- Closes a three-pole 690 V switch base and keeps fingers off its terminals; indoors, flame-resistant.
- Datum: centre of the base's front rim, z forward, mm. Base outline: 52.4 × 75.5.
- The housing in front clamps it: recess 49.2 wide, 1.9 deep, 44.8 high. Outside that height, stay below z 6.
- Six M5 terminal screws at x 0, ±17.5, y ±28.7: heads 8 across, tops at z 1.6. They must stay captive yet take a size 2 driver.
- Six copper tails, 9.2 wide, front faces at z -14.4, need holding down near y ±23.6.
- Wire mouths 11.8 wide need a front edge at z -17.6.
- Six arc chutes at x 0, ±17.5 stand to z 0 and need locating and holding down. Each is a channel 6.6 wide inside, open toward the middle, with its back wall at y ±17.8.
- Four screw pillars, 4.5 across at the tip and 4.7 at the deck, pass through at (±8.75, ±17.5).
- A cam's 10 mm journal turns at the centre, and the 12 mm shoulder behind it pushes forward on the deck with about 60 N. The cam's two lugs, radii 7 to 10.2, 35° wide from 97° and 277°, must stop after 56° clockwise.
- Yearly need: 60,000.

One moulding can be deck, finger guard and clamp, because it is trapped between base and front housing and needs no screws of its own. Flame-retardant glass-filled nylon insulates and stays stiff. All features run fore and aft, so the mould needs no slides and parts under the deck.

The deck is 49 × 45.2 and 1.9 thick, filling the recess. Over each terminal a block rises to 3.9. Its 8.4 pocket takes the screw head and ends at z 1.8, and a 6.6 hole in front admits the driver but holds the 8 mm head.

Behind the deck, gusseted ribs 1.6 thick press the copper tails down. Tabs close the front of the wire mouths, and smaller ribs lead the wire under the copper. Skirts 2.4 deep lengthen the surface path between screws. The cam turns in a 10.2 hole and meets stops 2.8 deep under the deck. The blocks are cored between thin webs.

The model, in build123d:

```python
"""Terminal cover. Sizes named _Z count from the switch's mounting plane, 46 behind the datum."""

from math import cos, radians, sin, tan
from build123d import *

DRAFT = 0.6
WEB = 1.2
WALL = 1.6
RIB = 2
PLAY, FIT = 0.2, 0.1
WIDTH = 52.4
HEIGHT = 75.5
PITCH = 17.5
SIDE, END = WIDTH / 2, HEIGHT / 2
RIM_Z = 46
SHOULDER_Z = 49.9
NOSE_H = 44.8
DECK_T = 1.9
DECK_X = SIDE - WALL - FIT
MOUTH_W, MOUTH_H, MOUTH_Z, LEAD_PITCH = 11.8, 8.4, 20, 3.4
BLOCK_W, BLOCK_L, LEDGE_ROOT, LEDGE_TIP, DRIVER_D = 14.5, SHOULDER_Z - RIM_Z, 2.6, 1, 6.6
CASE_Y = 17.5
PILLAR_D = 4.5
STRIP_W = 9.2
STRIP_T = 3.2
STRIP_R = 2.6
PAD_Y, PAD_Z, LEG_Y, TAIL_Z = 6.5, 8, 19, MOUTH_Z + MOUTH_H
LIVE_Y = 30.7  # in the wire mouths live metal ends here, out of a test finger's reach
TAIL_TOP = TAIL_Z + STRIP_T
CAGE_L = 8
SCREW_Y = 28.7
SCREW_L = 13.3
HEAD_D = 8
HEAD_H = 2.7
HEAD_SEAT = TAIL_TOP + SCREW_L + HEAD_H + PLAY - RIM_Z
CHANNEL_W = 14.6
CHANNEL_END = 33.2
NECK_Y = 23.4
DRUM_R = 7
CAM_THROW = 56
CAM_JOURNAL = 10
STOP_R = 10.2
STOP_AT = 97
STOP_ARC = 35
STOP_H = 2.8
BUFFER_ARC = 20


def level(z):
    return Plane.XY.offset(z)


def polar(r, angle):
    return r * cos(radians(angle)), r * sin(radians(angle))


def poles():
    return GridLocations(PITCH, 0, 3, 1)


def both_ends():
    return PolarLocations(0, 2)


def pillars():
    return GridLocations(PITCH, 2 * CASE_Y, 2, 2)


def block(x, y, z, mode=Mode.ADD):
    """A box between limits; a single number is a width about the middle."""
    spans = [s if isinstance(s, tuple) else (-s / 2, s / 2) for s in (x, y, z)]
    with Locations(tuple((a + b) / 2 for a, b in spans)):
        Box(*(abs(b - a) for a, b in spans), mode=mode)


def post(d, z0, z1, draft=0, mode=Mode.ADD):
    """A round boss or hole, d across at z0 and narrowing toward z1."""
    size = dict(height=abs(z1 - z0), rotation=(180 * (z1 < z0), 0, 0), mode=mode)
    with Locations((0, 0, (z0 + z1) / 2)):
        if draft:
            Cone(d / 2, d / 2 - size["height"] * tan(radians(draft)), **size)
        else:
            Cylinder(d / 2, **size)


def sector(r, start, arc):
    with BuildSketch(mode=Mode.PRIVATE) as pie:
        with BuildLine():
            CenterArc((0, 0), r, start, arc)
            Polyline(polar(r, start + arc), (0, 0), polar(r, start))
        make_face()
    return pie.sketch


def dogs(r, start, arc, bore):
    """Two opposite sectors of a ring, bore across inside."""
    with BuildSketch(mode=Mode.PRIVATE) as pair:
        add([sector(r, start + turn, arc) for turn in (0, 180)])
        Circle(bore / 2, mode=Mode.SUBTRACT)
    return pair.sketch


def make_fixed_contact():
    half = STRIP_T / 2
    with BuildPart() as contact:
        with BuildSketch(Plane.YZ):
            with BuildLine():
                FilletPolyline((PAD_Y, PAD_Z + half), (LEG_Y + half, PAD_Z + half), (LEG_Y + half, TAIL_Z + half), (LIVE_Y, TAIL_Z + half),
                               radius=STRIP_R + half)
            trace(line_width=STRIP_T)
        extrude(amount=STRIP_W / 2, both=True)
    return contact.part


contact, row = make_fixed_contact(), NOSE_H / 2 + PLAY
with BuildPart() as cover:
    block(2 * DECK_X, 2 * row, (0, DECK_T))
    with BuildSketch(Plane.YZ):  # sloping ledges
        Polygon((row, 0), (END, 0), (END, LEDGE_TIP), (row, LEDGE_ROOT), align=None)
        mirror(about=Plane.YZ)
    extrude(amount=SIDE, both=True)
    with BuildSketch(level(LEDGE_TIP)):  # a raised block over each terminal
        with GridLocations(PITCH, END + row, 3, 2):
            Rectangle(BLOCK_W, END - row)
    extrude(amount=BLOCK_L - LEDGE_TIP, taper=2)
    fillet([e for e in cover.edges().group_by(Axis.Z)[-1] if abs(e.center().Y) > END - PLAY], 0.8)
    with GridLocations(PITCH, 2 * SCREW_Y, 3, 2):  # each screw is captive behind a smaller hole
        post(HEAD_D + 2 * PLAY, 0, HEAD_SEAT, mode=Mode.SUBTRACT)
        with Locations((0, 0, BLOCK_L)):
            CounterSinkHole(DRIVER_D / 2, DRIVER_D / 2 + PLAY, BLOCK_L, 90)
    with GridLocations(PITCH, HEIGHT - 2 * WALL - RIB - PLAY, 3, 2), GridLocations(LEAD_PITCH, 0, 4, 1):  # cored out
        block(LEAD_PITCH - WEB - PLAY, RIB, (0, BLOCK_L - WALL), Mode.SUBTRACT)
    with BuildSketch():  # tabs that form the front edge of the wire mouths
        with GridLocations(PITCH, HEIGHT - WALL, 3, 2):
            Rectangle(MOUTH_W - PLAY, WALL)
    extrude(amount=TAIL_Z - RIM_Z, taper=DRAFT)
    chamfer([e for e in cover.edges().group_by(Axis.Z)[0] if e.length < WALL], 0.6)
    with BuildSketch():  # ribs behind the tabs lead the wire under the contact
        with GridLocations(PITCH, CHANNEL_END + END - 1, 3, 2), GridLocations(LEAD_PITCH, 0, 3, 1):
            Rectangle(WEB, END - 1 - CHANNEL_END)
    extrude(amount=TAIL_Z - RIM_Z, taper=DRAFT)
    with BuildSketch():  # gusseted ribs clamp the contacts on their saddles
        with both_ends(), poles():
            with Locations((0, NECK_Y + PLAY)):
                Rectangle(STRIP_W, WALL)
            with Locations((0, (LEG_Y + NECK_Y + PLAY) / 2)), GridLocations(STRIP_W - WEB, 0, 2, 1):
                Rectangle(WEB, NECK_Y - LEG_Y - PLAY)
    extrude(amount=TAIL_Z - RIM_Z, taper=DRAFT)
    with both_ends(), poles():
        add(Pos(0, 0, -RIM_Z) * contact, mode=Mode.SUBTRACT)
        block(STRIP_W - 2 * (WEB + PLAY), (LEG_Y - WEB - RIB, LEG_Y - WEB - FIT), (-RIB, 0))  # locates the arc chute
        block(RIB, (SCREW_Y - HEAD_D / 2, SCREW_Y - DRIVER_D / 2 + 0.3), (HEAD_SEAT, BLOCK_L - PLAY))  # nib in the screw hole
    with BuildSketch():  # skirts that lengthen the creepage from screw to screw
        with GridLocations(PITCH, 2 * SCREW_Y, 3, 2), GridLocations(CHANNEL_W - 1 - 2 * PLAY, 0, 2, 1):
            Rectangle(1, CAGE_L + 2 * PLAY)
    extrude(amount=-2.4)
    post(CAM_JOURNAL + PLAY, 0, DECK_T, mode=Mode.SUBTRACT)
    with pillars():
        post(PILLAR_D + 2 * PLAY, 0, DECK_T, mode=Mode.SUBTRACT)
    with BuildSketch():  # the cam's stops
        add([dogs(STOP_R, at, BUFFER_ARC, 2 * (DRUM_R + PLAY)) for at in (STOP_AT + STOP_ARC, STOP_AT - CAM_THROW - BUFFER_ARC)])
    extrude(amount=-STOP_H)

result = cover.part
```
